Inside the joint drive of a walking exoskeleton, a thin steel gear cup is screwed to an aluminium output hub. We need the piece that lies under the screw heads, spreads their force over the cup's boss and centres the cup on the hub.

The boss is 32 mm across and 4.3 mm thick, with a 16 mm bore and eight holes for M5 cap screws on a 24 mm circle. Below it the hub has a 16 mm bore, 3 mm deep, on the same axis. The input shaft's end turns 13 mm above the boss, so piece and screw heads must stay under 12 mm.

The joint gives 107 N m at its peak, all of it through friction at the boss. The space is greased. Four go into each machine, 240 a year.

Friction has to carry 107 / 0.012 = 8.9 kN at the screw circle. At a coefficient of 0.15 each of the eight M5 screws must clamp with 7.4 kN. Under an 8.5 mm head round a 5.5 mm hole that is about 220 MPa, which 7075-T6 bears with room and a softer aluminium only just. The 0.15 holds for dry faces only. The boss's underside and the hub's seat must be degreased before they are screwed together, and the space greased afterwards: with grease between them, at about 0.1, the same 7.4 kN a screw would slip at 71 N m.

The flange copies the boss at 32 mm and is 4 mm thick. With 5 mm heads it stands 9 mm high and clears the shaft by 4 mm.

A 15.98 mm spigot, 6.8 mm long, passes through the boss and 2.5 mm into the hub. It stops 0.5 mm short of the bore's floor, so the flange always seats first. Its 0.5 mm chamfer leads it in. The ring is bored through at 10 mm.

It is turned from bar, spigot and flange face together, so that they are square, and then drilled.

The part in FreeCAD (millimetres):

```python
"""Clamp ring."""

import math
import FreeCAD as App
import Part
from FreeCAD import Vector

SEAT = 0.02
CLEAR = {2: 2.4, 2.5: 2.9, 3: 3.4, 4: 4.5, 5: 5.5, 6: 6.6, 8: 9}


def polar(r, angle):
    return r * math.cos(math.radians(angle)), r * math.sin(math.radians(angle))


def circle_of(pcd, count, first=0):
    return [polar(pcd / 2, first + 360 * k / count) for k in range(count)]


FLEX_BOSS, FLEX_BORE, FLEX_PCD, FLEX_T, FLEX_Z = 32, 16, 24, 4.3, 13
PILOT_Z = FLEX_Z - 3
CLAMP_T = 4
CLAMP_BORE = 10
FLEX_SCREWS = circle_of(FLEX_PCD, 8)
SPIGOT_END = PILOT_Z + 0.5 - FLEX_Z - FLEX_T  # the clamp ring's spigot centres the flexspline in the hub

spigot = Part.makeCylinder((FLEX_BORE - SEAT) / 2, -SPIGOT_END, Vector(0, 0, SPIGOT_END))
end_edges = [e for e in spigot.Edges if abs(e.CenterOfMass.z - SPIGOT_END) < 1e-4]
spigot = spigot.makeChamfer(0.5, end_edges)

flange = Part.makeCylinder(FLEX_BOSS / 2, CLAMP_T)
piece = flange.fuse(spigot).removeSplitter()

bore = Part.makeCylinder(CLAMP_BORE / 2, CLAMP_T - SPIGOT_END + 2, Vector(0, 0, SPIGOT_END - 1))
holes = [Part.makeCylinder(CLEAR[5] / 2, CLAMP_T + 2, Vector(x, y, -1)) for x, y in FLEX_SCREWS]
piece = piece.cut([bore] + holes)

result = piece
Part.show(result)
```
